The rear edge of a sliding door rolls along under an enclosure's roof, and needs something to run on.

Datum: the roof's underside, and the door's rear edge. Two grooved rollers, 680 mm apart, have their axes 24 mm below the roof. They are 40 mm across, 33 mm in the groove, and the groove is 4 mm wide, its middle 10 mm behind the door's edge. Their studs end 19 mm behind it. Hooks on the door must reach under the running part, 67 mm below the roof, so that the door can't jump off.

The door is 800 mm wide and moves 660 mm. It weighs about 40 kg, and up to half of that hangs here. The roof is 1.9 mm sheet and can be drilled. Oil mist and stray chips reach the place. Yearly need: 30.

Only 4 mm remain between rollers and roof, so the track can't hang from above them. It has to come round from behind. One folded strip does this: a lip for the rollers, a floor, a wall up to the roof, and a flange with four M6 screws.

I take 3.04 mm S235, which fits the 4 mm groove with play. Each roller brings about 100 N, 68 mm in front of the screws, or 6.8 N m. Spread over 100 mm of track that bends the sheet with 44 MPa; at 1.9 mm it would be 113 MPa.

The lip is 26 mm high, so the floor's underside lies where the hooks pass. The floor is 48 mm deep and leaves 34 mm behind the studs. The length of 1460 mm is the door's width plus its travel. The rollers would wear paint off the edge, so the track is zinc-plated, and it is screwed on so that it can be changed.

The part in CadQuery (millimetres):

```python
"""Door track, drawn where it sits in the machine.

z is the height above the floor, and the roof's underside lies at z = 2198.1.
x runs along the door's travel; +y points backward, and the door's rear edge lies at y = 250.
"""

import cadquery as cq

SHEET = 1.9
CLEAR = {4: 4.5, 5: 5.5, 6: 6.6, 8: 9, 10: 11, 12: 13.5, 16: 17.5, 20: 22, 24: 26}
HOOD_TOP = 2200
ROOF_SEAM = 200
TRAY = 3.04
CEILING = HOOD_TOP - SHEET
DOOR_X = (-75, 725)
DOOR_Y = (-895, ROOF_SEAM + 50)
DOOR_DEPTH = 32
DOOR_TRAVEL = 660
ROLLER_TREAD = 33
ROLLER_Z = (3, 17)
ROLLER_ROWS = ((DOOR_Y[0] + DOOR_DEPTH, 745), (DOOR_Y[1], 2174))
TRACK_LIP = 26
RAIL_X = (DOOR_X[0], DOOR_X[1] + DOOR_TRAVEL)
TRACK_SCREWS = [(x, DOOR_Y[1] + 78) for x in (-30, 420, 880, 1340)]


def running_edge(row):
    """(y, z) of the front corner of the edge on which that row of rollers runs."""
    y, z = ROLLER_ROWS[row]
    return y + (sum(ROLLER_Z) - TRAY) / 2, z - ROLLER_TREAD / 2


y, z = running_edge(1)
bottom = z - TRACK_LIP
inside = TRAY  # bend radii
outside = inside + TRAY

track = (
    cq.Workplane("YZ")
    .workplane(offset=RAIL_X[0])
    # lower side of the folded sheet
    .moveTo(y, z)
    .lineTo(y, bottom + outside)
    .tangentArcPoint((outside, -outside))
    .lineTo(y + 48 - outside, bottom)
    .tangentArcPoint((outside, outside))
    .lineTo(y + 48, CEILING - TRAY - inside)
    .tangentArcPoint((inside, inside))
    .lineTo(y + 86, CEILING - TRAY)
    # upper side, back to the running edge
    .lineTo(y + 86, CEILING)
    .lineTo(y + 48 - TRAY + outside, CEILING)
    .tangentArcPoint((-outside, -outside))
    .lineTo(y + 48 - TRAY, bottom + TRAY + inside)
    .tangentArcPoint((-inside, -inside))
    .lineTo(y + TRAY + inside, bottom + TRAY)
    .tangentArcPoint((-inside, inside))
    .lineTo(y + TRAY, z)
    .close()
    .extrude(RAIL_X[1] - RAIL_X[0])
)

# clearance holes for the track screws
track = (
    track.copyWorkplane(cq.Workplane("XY", origin=(0, 0, CEILING)))
    .pushPoints(TRACK_SCREWS)
    .hole(CLEAR[6])
)

result = track
```
